When a damper's rod is pulled right out, something has to stop it, and that is this piece. It rides loose on an 8 mm rod between two flat steel faces. One is a 17 mm plate fixed to the rod. The other is a plate with an 8.4 mm hole, set 1 mm deep behind a 16.6 mm opening in the rod guide, and the piece must enter that opening to reach it.

The stop force is 3,600 N, repeated whenever the trailer is drawn away. It sits in mineral oil at up to 200 bar, between -20 and +50 °C. Steel must not hammer on steel. The rod guide must stay clear of the 17 mm plate, and up to 8 mm of length is free between the two steel faces. We use 100,000 a year.

A soft rubber ring would be squeezed into the gaps round the rod at this load, so I make a hard ring that still keeps steel off steel: PA6 with 30% glass, injection moulded.

The outside is 16 mm, which passes the 16.6 mm opening with 0.3 mm to spare all round. The bore is 8.3 mm, free on the rod. Over the 8.4 mm hole of the fixed plate the ring bears on 146 mm², so 3,600 N gives about 25 MPa.

It is 6 mm long. One millimetre sits inside the opening and 5 mm keeps the guide away from the moving plate. Both end faces are flat and carry the whole load, so the mould parts at half height and the gate sits there, on the outside.

The part in CadQuery (millimetres):

```python
"""Extension bumper."""

import cadquery as cq

BUMPER_D, BUMPER_BORE, BUMPER_L = 16, 8.3, 6  # a hard spacer ring, captive on the rod: 25 MPa under rated pull and gas force

result = cq.Workplane("XY").circle(BUMPER_D / 2).circle(BUMPER_BORE / 2).extrude(BUMPER_L)
```
